A geared motor needs a piece that holds its output bearings in the housing, carries the shaft seal and centres the motor in the customer's plate. Heights are measured from the mounting face, inward positive.

- Housing recess: 38 mm diameter, 4.7 mm deep, with four M2 threads in its floor on a 32.5 mm circle.
- Press only on the bearing's outer ring, 23.5 to 28 mm in diameter. Its face lies at 4.0 mm, or up to 0.5 mm deeper with narrow bearings.
- Clear a turning nut, 18.5 mm over its corners, which fills the 4 mm ahead of the bearing's face and moves in with narrow bearings.
- Seal: 11 x 17 x 4 mm, on a shaft track that ends at -0.5 mm.
- Customer's bore: 24 H7, 6 mm deep. It may pass on 250 N of side load.
- Nothing else, screw heads included, may stand above the mounting face.
- 3,000 a year, indoors.

Three round surfaces have to share one axis: the rim in the housing, the pilot in the customer's bore and the seal's seat. I turn all three in one chucking, from 6061-T6 bar. The load on the pilot is small: 250 N on 24 x 5.2 mm, without the chamfer, is 2 MPa.

The rim is 37.97 mm across and 3.8 mm thick. Its top lies 0.2 mm under the mounting face, and its back stays 0.7 mm off the recess floor, so it still clamps when the bearings are 0.5 mm narrow. A shallow recess of 24.5 mm diameter leaves contact on the outer ring only.

The nut turns in a 19.5 mm room with 0.5 mm to spare at its corners. A 1 mm web with a 13 mm bore separates that room from the 17 mm seal seat. Counterbores 2.2 mm deep sink the M2 heads and leave 1.6 mm of metal under them.

CAD program (CadQuery, mm):

```python
"""Bearing retainer."""

import cadquery as cq

LEAD_IN = 0.3
REGISTER_PLAY = 0.03
RETAINER_D, RETAINER_T, RETAINER_BORE = 38, 4, 13
RETAINER_SINK = 0.2  # under the mounting face
RETAINER_RECESS_D, RETAINER_RECESS, NUT_ROOM_D, NUT_ROOM = 24.5, 0.8, 19.5, 4.5
RETAINER_CIRCLE = 32.5
RETAINER_SCREWS = 4
RETAINER_HOLE, RETAINER_COUNTERBORE, RETAINER_HEAD_SEAT = 2.4, 4.2, 2.4  # for M2
PILOT_D, PILOT_H, PILOT_FIT = 24, 5.5, 0.01  # h7
SEAL_D = 17
SEAL_W = 4


def half_section(*points):
    """The (radius, z) outline of a round piece."""
    return cq.Workplane("XZ").polyline(points).close()


rim, pilot, seal, bore, recess = (RETAINER_D - REGISTER_PLAY) / 2, (PILOT_D - PILOT_FIT) / 2, SEAL_D / 2, RETAINER_BORE / 2, RETAINER_RECESS_D / 2
retainer = half_section(
    (seal + LEAD_IN, -PILOT_H), (pilot - LEAD_IN, -PILOT_H), (pilot, LEAD_IN - PILOT_H), (pilot, RETAINER_SINK), (rim, RETAINER_SINK),
    (rim, RETAINER_T - LEAD_IN), (rim - LEAD_IN, RETAINER_T), (recess, RETAINER_T), (recess, RETAINER_T - RETAINER_RECESS),
    (NUT_ROOM_D / 2, RETAINER_T - RETAINER_RECESS), (NUT_ROOM_D / 2, RETAINER_T - NUT_ROOM), (bore, RETAINER_T - NUT_ROOM),
    (bore, SEAL_W - PILOT_H), (seal, SEAL_W - PILOT_H), (seal, LEAD_IN - PILOT_H),
).revolve(360, (0, 0, 0), (0, 1, 0))

screws = cq.Workplane("XY").polarArray(RETAINER_CIRCLE / 2, 180 / RETAINER_SCREWS, 360, RETAINER_SCREWS)
retainer = (
    retainer
    .cut(screws.circle(RETAINER_HOLE / 2).extrude(RETAINER_T))
    .cut(
        cq.Workplane("XY")
        .polarArray(RETAINER_CIRCLE / 2, 180 / RETAINER_SCREWS, 360, RETAINER_SCREWS)
        .circle(RETAINER_COUNTERBORE / 2)
        .extrude(RETAINER_HEAD_SEAT)
    )
)

result = retainer
```
